The swinging half of a boat-motor mount hangs on this pivot pin. Distances are from the mount's centre plane, the same on both sides. Plain bushes of 20 mm bore lie from 65.9 to 77.4 mm, and the fixed aluminium walls, with 20 mm holes, from 78 to 85 mm. Under full thrust each bush pushes on the pin with 8.3 kN. Outside each wall, centred at 98 mm, a coil spring 15 mm across hooks on to the pin; its 1.8 mm wire fits round 6 mm, and it pulls with up to 76 N. Covers begin at 120 mm. The pin goes in from one side through all four holes, must stay put endways, and must come out for service. Salt water; the swing is 90 degrees, by hand. Yearly need: 4,000.

Bending between bush and wall sets the strength. Their middles are 9.85 mm apart, so 8.3 kN gives 82 N m, and a 19.95 mm pin sees 105 MPa. That is about half the yield of 316 stainless, which salt water calls for anyway. I turn it from bar and grind the diameter.

The pin has no head, but a groove 15 mm across just outside each wall for an E-clip. With the springs unhooked and a clip off, it can be drawn out for service.

Further out, a neck 6 mm across and 15.6 mm wide takes the spring's hook and leaves 0.3 mm on each side of the coils. At its root, 76 N on a 7.8 mm arm gives 28 MPa. A thin rim beyond the neck stops the hook from slipping off. The pin is 215 mm long overall, with 0.8 mm end chamfers.

The part in build123d (millimetres):

```python
"""Cross pin."""

import math
from build123d import *

WALL_OUT = 85
PIN_D, PIN_HALF, PIN_GROOVE, PIN_NECK, PIN_PLAY, CLIP_Y, SPRING_Y = 20, 107.5, 15, 6, 0.05, WALL_OUT + 0.6, 98
SPRING_D = 15


def outline(corners, z=0, at=Plane.XY):
    """A closed wire through corners (u, v) or (u, v, radius), z above the plane."""
    points, turns = [at.from_local_coords((c[0], c[1], z)) for c in corners], []
    for k, (p, corner) in enumerate(zip(points, corners)):
        a, b, r = (points[k - 1] - p).normalized(), (points[(k + 1) % len(points)] - p).normalized(), corner[2] if len(corner) > 2 else 0
        half = math.radians(a.get_angle(b)) / 2
        turns.append((p + a * (r / math.tan(half)), p + (a + b).normalized() * (r / math.sin(half) - r), p + b * (r / math.tan(half))) if r else (p,))
    edges = []
    for turn, following in zip(turns, turns[1:] + turns[:1]):
        edges += [Edge.make_three_point_arc(*turn)] if len(turn) > 1 else []
        edges.append(Edge.make_line(turn[-1], following[0]))
    return Wire(edges)


def pin_profile(d, half, grooves, middle=None):
    """A chamfered pin with grooves (from, to, diameter) at both ends; middle is a larger size between them."""
    r = (d - PIN_PLAY) / 2
    end = [p for a, b, low in grooves for p in ((a, r), (a, low / 2), (b, low / 2), (b, r))] + [(half - 0.8, r), (half, r - 0.8), (half, 0)]
    end[:1] = [(end[0][0] - 0.5, middle / 2), (end[0][0], middle / 2 - 0.5)] if middle else end[:1]
    return [(-z, radius) for z, radius in reversed(end)] + end


CROSS_PIN = (PIN_D, PIN_HALF, [(CLIP_Y, CLIP_Y + 1.55, PIN_GROOVE), (SPRING_Y - SPRING_D / 2 - 0.3, SPRING_Y + SPRING_D / 2 + 0.3, PIN_NECK)])
profile = pin_profile(*CROSS_PIN)
axis = Axis.Z

with BuildPart() as piece:
    with BuildSketch(Plane.ZX if axis == Axis.Z else Plane.XY):
        add(Face(outline(profile)))
    revolve(axis=axis)

result = piece.part
```
